Three upright motors and a sliding, turning shaft stand on a robot's outer arm and need an enclosure, IP20, indoors, 600 a year. Origin: elbow axis at the frame's rim; x toward the shaft, z up.

- Rim: R86 about x 0, R61.5 about x 450, bowed flanks. Six pegs, 6 mm high, stand 8.5 mm inside its edge.
- M4 threads in the rim at (392, ±60.5) and (−27, ±70.5), screwed from above.
- Motors: 80 square to z 97 at x 0; 60 square to z 127 at x 90; 80 square to z 140 at x 170.
- At x 450: a fixed cap, Ø52 to z 67; above it a moving collar, Ø42.2 over its screw, comes down to z 73.
- At z 176: conduit washer Ø65 at x 0, lamp Ø18 at (52, 0), button Ø15 at (50, 22).
- A connector panel, 140 × 72, with M4 screws on 126 × 58, faces up behind the shaft.

The enclosure needs a stepped roof, a neck, screw recesses and a panel seat. Injection moulding gives them all in one shot; PC-ABS is tough enough for knocks. The wall is 3 mm, and the flanks lean in 4 mm over 176 mm, about 1.3° of draft.

The roof is level at z 176, flush with the washer and button. From x 115 it falls at 17.6°, which clears the tallest motor by 2.6 mm and gives the panel a sloping seat. Four bosses there take M4 brass inserts; the two nearest the elbow hang lower than the roof, and clear that motor by 2.05 mm.

At the shaft a neck rises to z 110 with a Ø44 hole, so the collar dips inside with 0.9 mm left beside its screw.

Flutes in the flanks let a driver reach the four rim screws. Their floors have Ø6 holes for metal sleeves, which keep the screws' preload off the plastic. The walls fit round the pegs with 0.4 to 0.5 mm of play.

The mould's core shuts off the window and most holes. The lamp's hole is drilled where the sprue stood. The inserts' four holes are drilled too, as they stand square to the slope, 17.6° off the mould's draw.

CAD program (FreeCAD, mm):

```python
"""Cover."""

import math
import FreeCAD as App
import Part
from FreeCAD import Vector

OUTER_REACH = 450


def both_sides(*points):
    return [(x, side * y) for x, y in points for side in (1, -1)]


def corners(x, y):
    return both_sides((x, y), (-x, y))


GLAND_WASHER = (65, 4)
REAR_R, NOSE_R, FLANK_R = 88.5, 64, 2200
COVER_SCREWS = both_sides((392, 60.5), (-27, 70.5))
COVER_IN, COVER_WALL, COVER_H, COVER_LEAN = 7.5, 3, 176, 4
LEDGE_Z, LEDGE_KNEE, LEDGE_R, LEDGE_FALL = 143, 177, 1000, 0.3
TIER_IN, TIER_REAR, TIER_NOSE = 10, 9, 3  # the upper tier stands back at the flanks, less at the ends
CREST, ROOF_ANGLE, ROOF_EDGE_R = 115, 17.6, 5
FLUTE_R, FLUTE_SPREAD, FLUTE_EDGE_R = 5.4, 38, 3
TOWER_FOOT_R, TOWER_R, TOWER_STEP, TOWER_TOP_R, TOWER_TOP, TOWER_PASS, TOWER_ROOT_R = 31.5, 29.3, 93, 27.8, 110, 44, 3
GLAND_PASS = GLAND_WASHER[0] + 2
LAMP_AT = (52, 0)
BUTTON_AT = (50, 22)
LAMP_D, BUTTON_D = 18, 15
PANEL_X = 260
PANEL_WINDOW = (112, 54)
PANEL_SCREWS = corners(63, 29)
INSERT_D = 5
INSERT_BOSS_D = 11
INSERT_BOSS_H = 7
LIMITER_D = 6
ROOF_FALL = math.tan(math.radians(ROOF_ANGLE))


def arc(a, b, c):
    return Part.Arc(a, b, c).toShape()


def line(a, b):
    return Part.LineSegment(a, b).toShape()


def turned(points):
    outline = [Vector(x, 0, z) for x, z in points]
    return Part.Face(Part.makePolygon(outline + outline[:1])).revolve(Vector(0, 0, 0), Vector(0, 0, 1), 360)


def flank_centre(rear=0, nose=0):
    """The centre of the arc that joins the round rear to the round nose."""
    span, a, b = OUTER_REACH + nose + rear, FLANK_R - REAR_R, FLANK_R - NOSE_R
    along = (a * a - b * b + span * span) / (2 * span)
    return Vector(along - rear, -math.sqrt(a * a - along * along), 0)


def plan(inset=0, z=0, rear=0, nose=0):
    """The outer arm's outline: a round rear, a round nose and two flanks of large radius."""
    ends, centre = [(Vector(-rear, 0, 0), REAR_R), (Vector(OUTER_REACH + nose, 0, 0), NOSE_R)], flank_centre(rear, nose)
    tail, tip = [middle + (middle - centre).normalize() * (r - inset) for middle, r in ends]
    crown = centre.y + FLANK_R - inset
    return Part.Wire([
        arc(Vector(tail.x, tail.y, z), Vector(centre.x, crown, z), Vector(tip.x, tip.y, z)),
        arc(Vector(tip.x, tip.y, z), Vector(OUTER_REACH + nose + NOSE_R - inset, 0, z), Vector(tip.x, -tip.y, z)),
        arc(Vector(tip.x, -tip.y, z), Vector(centre.x, -crown, z), Vector(tail.x, -tail.y, z)),
        arc(Vector(tail.x, -tail.y, z), Vector(-rear - REAR_R + inset, 0, z), Vector(tail.x, tail.y, z)),
    ])


def hull(low, high):
    """The solid between two outlines."""
    return Part.makeLoft([low, high], True, True)


def outward(point):
    """The direction from a cover screw to the nearest wall, in degrees."""
    x, y = point
    return math.degrees(math.atan2(y, x)) if x < 0 else math.copysign(83, y)


ROOF = App.Placement(Vector(PANEL_X, 0, COVER_H - (PANEL_X - CREST) * ROOF_FALL), App.Rotation(Vector(0, 1, 0), ROOF_ANGLE))


def skyline(top, knee, fall, radius, wall):
    """All that lies under a line which runs level to the knee and falls from there."""
    angle = math.atan(fall)
    near, far, knee = -2 * REAR_R, OUTER_REACH + 1.5 * NOSE_R, knee - wall * math.tan(angle / 2)
    y, z, r = -2 * REAR_R, top - wall, radius - wall
    start = knee - r * math.tan(angle / 2)
    bend = [Vector(start + r * math.sin(a), y, z - r + r * math.cos(a)) for a in (0, angle / 2, angle)]
    foot, back = Vector(near, y, -10), Vector(near, y, z)
    end, toe = Vector(far, y, z - (far - knee) * fall), Vector(far, y, -10)
    side = Part.Wire([line(foot, back), line(back, bend[0]), arc(*bend), line(bend[2], end), line(end, toe), line(toe, foot)])
    return Part.Face(side).extrude(Vector(0, 4 * REAR_R, 0))


def leaning(inset, low, **shift):
    return hull(plan(inset + COVER_LEAN * low / COVER_H, low, **shift), plan(inset + COVER_LEAN * 1.1, COVER_H * 1.1, **shift))


def is_wall(face):
    u0, u1, v0, v1 = face.ParameterRange
    return abs(face.normalAt((u0 + u1) / 2, (v0 + v1) / 2).z) < 0.2


def tier(inset, below, edge_r, low, **shift):
    body = leaning(inset, low, **shift).common(below)
    walls = [f for f in body.Faces if is_wall(f)]
    roofs = [f for f in body.Faces if not is_wall(f) and f.CenterOfMass.z > low + 1]
    return body.makeFillet(edge_r, [e for f in roofs for e in f.Edges if any(e.isSame(w) for g in walls for w in g.Edges)])


def flute(wall, low):
    """The groove that lets a driver reach a cover screw; it opens toward +x."""
    outlines = []
    for z in (low, COVER_H + 5):
        r, spread = FLUTE_R + wall + z / 60, math.radians(FLUTE_SPREAD)
        side = Vector(-r * math.sin(spread), r * math.cos(spread), z)
        mouth = side + Vector(math.cos(spread), math.sin(spread), 0) * 20
        other_side, other_mouth = Vector(side.x, -side.y, z), Vector(mouth.x, -mouth.y, z)
        outlines.append(Part.Wire([
            arc(side, Vector(-r, 0, z), other_side),
            line(other_side, other_mouth),
            line(other_mouth, mouth),
            line(mouth, side),
        ]))
    return hull(*outlines)


def fluted(wall, low):
    """All that lies within the cover's flanks and flutes."""
    body = leaning(COVER_IN + wall - 0.05, low)
    groove = flute(wall, -2 if wall else COVER_WALL)
    for x, y in COVER_SCREWS:
        body = body.cut(groove.rotated(Vector(0, 0, 0), Vector(0, 0, 1), outward((x, y))).translated(Vector(x, y, 0)))
    if not wall:
        body = body.makeFillet(FLUTE_EDGE_R, [e for e in body.Edges if isinstance(e.Curve, Part.Hyperbola)])
    return body


def cover_body(wall=0):
    """The cover as a solid; with a wall, the room inside it."""
    low, top = -1 if wall else 0, TOWER_TOP - wall
    tower = [(0, 10), (TOWER_FOOT_R - wall, 10), (TOWER_R - wall, TOWER_STEP - wall), (TOWER_TOP_R - wall, TOWER_STEP + 1 - wall), (TOWER_TOP_R - 0.3 - wall, top), (0, top)]
    body = tier(COVER_IN + wall, skyline(LEDGE_Z, LEDGE_KNEE, LEDGE_FALL, LEDGE_R, wall), 1 if wall else 3, low)
    body = body.fuse(tier(COVER_IN + TIER_IN + wall, skyline(COVER_H, CREST, ROOF_FALL, 30, wall), ROOF_EDGE_R - wall, 5, rear=TIER_REAR, nose=TIER_NOSE))
    body = body.fuse(turned(tower).translated(Vector(OUTER_REACH, 0, 0)))
    root = [e for e in body.Edges if isinstance(e.Curve, Part.Ellipse) and len(e.Vertexes) == 1]
    body = body.makeFillet(TOWER_ROOT_R + wall, root)
    return body.common(fluted(wall, low))


def window_outline(inset, z):
    """The panel window's rounded rectangle, drawn in by the inset."""
    x = PANEL_WINDOW[0] * math.cos(math.radians(ROOF_ANGLE)) / 2 - inset
    y, r = PANEL_WINDOW[1] / 2 - inset, 8 - inset
    arcs = []
    for k, (sx, sy) in enumerate([(1, 1), (-1, 1), (-1, -1), (1, -1)]):
        middle = Vector(PANEL_X + sx * (x - r), sy * (y - r), z)
        turns = [math.radians(90 * k + a) for a in (0, 45, 90)]
        arcs.append([middle + Vector(r * math.cos(a), r * math.sin(a), 0) for a in turns])
    edges = []
    for k, points in enumerate(arcs):
        edges += [arc(*points), line(points[2], arcs[(k + 1) % 4][0])]
    return Part.Wire(edges)


def cover_openings():
    """What the mould's core shuts off: the panel's window and the upright holes, but for the lamp's."""
    top = [((0, 0), GLAND_PASS), (BUTTON_AT, BUTTON_D + 1)]
    z = ROOF.Base.z - 30
    openings = [hull(window_outline(0, z), window_outline(60 * math.tan(math.radians(1)), z + 60))]
    for z, holes in ((COVER_H - COVER_WALL, top), (TOWER_TOP - COVER_WALL, [((OUTER_REACH, 0), TOWER_PASS)]), (0, [(point, LIMITER_D) for point in COVER_SCREWS])):
        for point, d in holes:
            openings.append(Part.makeCylinder(d / 2, COVER_WALL + 2, Vector(*point, z - 1)))
    return openings


INSERTS = [ROOF.multVec(Vector(x, y, 0)) for x, y in PANEL_SCREWS]
INSERT_BOSSES = [p + Vector(-ROOF_FALL * INSERT_BOSS_H / 2, 0, -INSERT_BOSS_H) for p in INSERTS]
INSERT_DEPTH, LAMP_HOLE = INSERT_BOSS_H + 2, LAMP_D + 1


def cover_room():
    """The inside, with the bosses of the user panel's inserts."""
    room = cover_body(COVER_WALL)
    for p in INSERT_BOSSES:
        room = room.cut(Part.makeCone(INSERT_BOSS_D / 2, INSERT_BOSS_D / 2 + 0.2, INSERT_BOSS_H, p))
    return room


cover = cover_body().cut(cover_room())
for opening in cover_openings():
    cover = cover.cut(opening)
roof_normal = ROOF.Rotation.multVec(Vector(0, 0, 1))
for p in INSERTS:
    cover = cover.cut(Part.makeCylinder(INSERT_D / 2, INSERT_DEPTH + 1, p + roof_normal, roof_normal * -1))
cover = cover.cut(Part.makeCylinder(LAMP_HOLE / 2, COVER_WALL + 1, Vector(*LAMP_AT, COVER_H - COVER_WALL - 1)))

result = cover
Part.show(result)
```
